- One arm of a quadcopter, joining a motor to the body. 20,000 a year; one part should serve all four corners.
- Coordinates for the front left corner, from the aircraft's centre, x forward, y left, in mm.
- Motor axis at (129.5, 150.5): M3 screws on 16 to 19 circles, 8 clearance for the shaft. The motor is 36.5 across. Stock screws are M3 × 10 and may enter it by 4 at most.
- The root is clamped between two flat plates. M3 screws pass at (32.5, 23), (42.7, 12), (15.25, 15.25) and (34.5, 0), the last on the joint line with the mirrored arm.
- The screw at (15.25, 15.25) stays put when an arm is changed.
- A wire cover 10.5 wide lies on top, from 42 to 128 inboard of the motor.
- Thrust is 38 N upward. Blade tips run 36 above the arm and only 5 from the next propeller.
- Crashes, grass, damp.

Lean matters more than strength here, because it closes a 5 mm gap between propellers. I make the arm 7 mm thick in 7075-T6; 5 mm would lean 2.7 times as far. Seven also lets an M3 × 10 screw enter the motor by 3 mm, inside its limit.

The shank tapers from about 14 to 11 mm as the moment falls. Three slots, 6.5 mm wide, save weight under the wire cover. At the innermost the stress is 38 × 122 / (7.3 × 7²/6) = 78 MPa.

The outer hole and the joint-line notch fix the angle, so both are 3.05 mm. The notch is relieved at its bottom and bears on its flanks. The screw that stays gets an open slot, 3.6 mm wide, and the arm draws off it sideways.

Along the arm the tip reaches about 9 mm beyond the motor, so from the corner or the side it meets an obstacle at its own height before the motor does. Straight ahead it doesn't: there the motor stands about 1 mm further forward than the arm and takes the knock. Being flat, the part turns over to fit the other hand. It is faced and routed from 8 mm plate.

CAD program (CadQuery, mm):

```python
"""Arm. The origin is on the motor's axis at the underside, with x outward along the arm.
ARM_ROOT, ROOT_WINDOW and the root's screws are given from the aircraft's centre, and on_arm converts them."""

import math

import cadquery as cq

MOTOR_X, MOTOR_Y = 129.5, 150.5
ARM_ANGLE = 55
ARM_T = 7
M3_HOLE = 3.2
MID_POST = (42.7, 12)
ARM_BOLT = (32.5, 23)
KEY_BOLT_X = 34.5  # in the notch between two arm roots
STACK = 30.5  # standard board pattern, M3
ARM_HALF = [(-146, 7.2, 20), (-17, 5.5, 14), (-7.5, 11.8, 3), (0, 9.6, 4), (7, 11.8, 4), (20.5, 7.5, 22)]
ARM_TIP = (28, 0, 2)
ROOT_GAP = 0.05
ARM_FIT = 3.05
NOTCH_RELIEF = 0.1
SLOT_W, SLOT_R = 3.6, 1.75  # open slot: an arm draws out sideways while the stack screw stays in
SLOT_IN, SLOT_OUT = (STACK - SLOT_W) / 2, (STACK + SLOT_W) / 2
ARM_ROOT = [(48, 19, 6), (47.5, 7, 3), (43, ROOT_GAP, 1), (21, ROOT_GAP, 1), (SLOT_OUT, 5, 3), (SLOT_OUT, SLOT_OUT, SLOT_R), (SLOT_IN, SLOT_OUT, SLOT_R),
            (SLOT_IN, 11.5, 1), (10.5, 11.5, 1), (10.5, 19.3, 2.5), (20, 19.3, 8), (26, 23, 6), (28.5, 29.5, 3), (36, 29.5, 2)]
ARM_WINDOW = [(11.5, -5, 1.1), (21, 0, 1.1), (11.5, 5, 1.1)]
ROOT_WINDOW = [(21.5, 4.5, 2.5), (37, 4.5, 2.5), (37, 17, 2.5), (21.5, 15.5, 2.5)]  # saves weight between the plates
SHANK_SLOTS, SHANK_SLOT_L, SHANK_SLOT_W, SHANK_RIB = 3, 25, 6.5, 3  # save weight under the wire cover
MOTOR_CIRCLE, MOTOR_CIRCLE_SMALL, SHAFT_HOLE = 19, 16, 8  # standard motor patterns, M3
COVER_L = 86
COVER_END = -42  # along the arm, from the motor's axis


def outline(corners):
    """A plate of the arm's thickness from corners (x, y, radius)."""
    area = sum(a[0] * b[1] - b[0] * a[1] for a, b in zip(corners, corners[1:] + corners[:1]))
    points = [cq.Vector(x, y) for x, y, _ in corners[::1 if area > 0 else -1]]
    face = cq.Face.makeFromWires(cq.Wire.makePolygon(points, close=True))
    for x, y, r in corners:
        if r:
            corner = min(face.Vertices(), key=lambda v: (v.Center() - cq.Vector(x, y)).Length)
            face = face.fillet2D(r, [corner])
    return cq.Workplane("XY").add(face.outerWire()).toPending().extrude(ARM_T)


def flipped(corners):
    return [(x, -y, r) for x, y, r in corners]


def on_arm(x, y):
    """A point of the frame in the front left arm's coordinates."""
    dx, dy = x - MOTOR_X, y - MOTOR_Y
    c, s = math.cos(math.radians(ARM_ANGLE)), math.sin(math.radians(ARM_ANGLE))
    return dx * c + dy * s, dy * c - dx * s


shank_slots = (
    cq.Workplane("XY")
    .center(COVER_END - COVER_L / 2, 0)
    .rarray(SHANK_SLOT_L + SHANK_RIB, 1, SHANK_SLOTS, 1)
    .slot2D(SHANK_SLOT_L, SHANK_SLOT_W)
    .extrude(ARM_T)
)
motor_slots = (
    cq.Workplane("XY")
    .polarArray((MOTOR_CIRCLE + MOTOR_CIRCLE_SMALL) / 4, 45, 360, 4)
    .slot2D((MOTOR_CIRCLE - MOTOR_CIRCLE_SMALL) / 2 + M3_HOLE, M3_HOLE)
    .extrude(ARM_T)
)

result = (
    outline(ARM_HALF + [ARM_TIP] + flipped(ARM_HALF)[::-1] + [(*on_arm(x, y), r) for x, y, r in ARM_ROOT])
    .cut(outline(ARM_WINDOW))
    .cut(outline([(*on_arm(x, y), r) for x, y, r in ROOT_WINDOW]))
    .cut(shank_slots)
    .cut(motor_slots)
    .pushPoints([(0, 0)])
    .circle(SHAFT_HOLE / 2)
    .cutBlind(ARM_T)
    .pushPoints([on_arm(*ARM_BOLT), on_arm(KEY_BOLT_X, NOTCH_RELIEF)])
    .circle(ARM_FIT / 2)
    .cutBlind(ARM_T)
    .pushPoints([on_arm(*MID_POST)])
    .circle(M3_HOLE / 2)
    .cutBlind(ARM_T)
)
```
